Holds together the lower ends of three mast tubes that go down a sewer shaft.
- Datum: the mast's axis, and the top of the part below when the mast is folded (z = 0).
- Tubes: 25 mm, on a 100 mm radius at 0°, 120° and 240°. They must come out again for service.
- A 20 mm tube slides through each. A wiper ring, 28 mm across and 4 mm high, sits under each 25 mm tube's mouth.
- A 150 mm can fills the middle when folded, and leaves it downward. Its screw heads stand 2.2 mm proud and pass through this part.
- Bosses of the stage above land round the tubes at z = 32 and are lifted by this part: 180 N in all. If the top switches fail, the winch drives the mast against its top buffers, and this part presses on the bosses with 900 N.
- Silt collects at z = 0; stay 1.5 mm clear.
- Six screws with 7.6 mm heads must draw out radially at z = 12, 30° either side of each tube.
- Stay within a 138 mm radius.
- 5 a year.

The part is a ring round the can with a clamp at each tube. I mill it from 6061 plate and anodise it against sewer water.

It is 30 mm thick: the top meets the bosses at z = 32 and the underside keeps 2 mm off the silt. The ring is 180 mm outside and 157 mm inside, 3.5 mm clear of the can all round and 1.3 mm clear of its screw heads.

Each clamp is an ear 40 mm wide that reaches 128 mm from the axis, with a 25 mm bore and a 6.5 mm slit. An M6 screw crosses the slit 7.5 mm outside the tube, which leaves 4.2 mm of metal between hole and tube. Each clamp lifts 60 N, or 300 N if the winch drives the mast against its top buffers. Tightened to 5 N m, the screw pulls with about 4 kN, and at a friction of 0.15 the two jaws hold 2 × 0.15 × 4000 = 1200 N. So friction is enough and the tubes need no holes.

From below, a 28 mm seat 5 mm deep takes each wiper. Six 9 mm holes through the ring let the can's screws out without dismantling the mast.

The part in CadQuery (millimetres):

```python
"""Third yoke. z = 0 is its underside, 2 mm above the brief's datum."""

import math
import cadquery as cq

WAYS = (210, 330, 90)  # the tubes' angles on the whole robot; here the last of them is drawn at 0°
CLEAR = {3: 3.4, 4: 4.5, 5: 5.5, 6: 6.6, 8: 9, 10: 11}  # ISO 273 medium
LEAD_IN = 0.5
STACK_TOP = 880
RAIL_R = 100
TUBES = (35, 30, 25, 20)
YOKE_T, YOKE_GAP, YOKE_R, YOKE_HOLE, YOKE_WALL = 30, 2, 90, 157, 7.5
YOKE_LOW = [STACK_TOP - YOKE_T - k * (YOKE_T + YOKE_GAP) for k in range(4)]
WIPERS, WIPER_SEAT = [(30, 37, 4), (25, 32, 4), (20, 28, 4)], 5  # in the yoke, under the mouth of each tube
EAR_END, SLIT = 8, 6.5  # clamp ears of the yokes
SLEW_Z = YOKE_LOW[3] + YOKE_T
CAN_LOW = 6
CAN_SCREW = 6


def clamp_screw(stage):
    return RAIL_R + TUBES[stage] / 2 + YOKE_WALL


CAN_SCREWS = range(0, 360, 60)
stage = 2

d = TUBES[stage]
side = d / 2 + YOKE_WALL

# disc with three clamp ears
ear = (
    cq.Workplane("XY")
    .box(clamp_screw(stage) + EAR_END - (YOKE_R - 20), 2 * side, YOKE_T, centered=(False, True, False))
    .translate((YOKE_R - 20, 0, 0))
    .edges("|Z and >X")
    .fillet(3)
)
plate = cq.Workplane("XY").circle(YOKE_R).extrude(YOKE_T)
for angle in (0, 120, 240):
    plate = plate.union(ear.rotate((0, 0, 0), (0, 0, 1), angle))
plate = (
    plate.edges("|Z")
    .filter(lambda e: abs(math.hypot(e.Center().x, e.Center().y) - YOKE_R) < 0.01 and abs(e.Center().y) > 1)
    .fillet(11)
)
plate = plate.cut(cq.Workplane("XY").circle(YOKE_HOLE / 2).extrude(YOKE_T))

# tube bores and wiper seats, with lead-ins at their mouths
bores = cq.Workplane("XY").polarArray(RAIL_R, 0, 360, 3).circle(d / 2).extrude(YOKE_T)
seats = cq.Workplane("XY").polarArray(RAIL_R, 0, 360, 3).circle(WIPERS[stage][1] / 2).extrude(WIPER_SEAT)
plate = (
    plate.cut(bores)
    .cut(seats)
    .faces("<Z or >Z")
    .edges("%CIRCLE")
    .filter(lambda e: min(abs(e.radius() - d / 2), abs(e.radius() - WIPERS[stage][1] / 2)) < 0.01)
    .chamfer(LEAD_IN)
)

# slit, clearance hole and M6 thread of each clamp
clamp = (
    cq.Workplane("XY")
    .box(40, SLIT, YOKE_T, centered=(False, True, False))
    .translate((RAIL_R, 0, 0))
    .union(cq.Workplane("XZ").center(clamp_screw(stage), YOKE_T / 2).circle(CLEAR[6] / 2).extrude(-side))
    .union(cq.Workplane("XZ").center(clamp_screw(stage), YOKE_T / 2).circle(6 / 2).extrude(side))
)
for angle in (0, 120, 240):
    plate = plate.cut(clamp.rotate((0, 0, 0), (0, 0, 1), angle))

# the can's lower screws come out through these
screw_hole = (
    cq.Workplane("YZ", origin=(YOKE_HOLE / 2 - 1, 0, SLEW_Z + CAN_LOW + CAN_SCREW - YOKE_LOW[stage]))
    .circle(9 / 2)
    .extrude(YOKE_R - YOKE_HOLE / 2 + 2)
)
for a in CAN_SCREWS:
    plate = plate.cut(screw_hole.rotate((0, 0, 0), (0, 0, 1), a - WAYS[2]))

result = plate
```
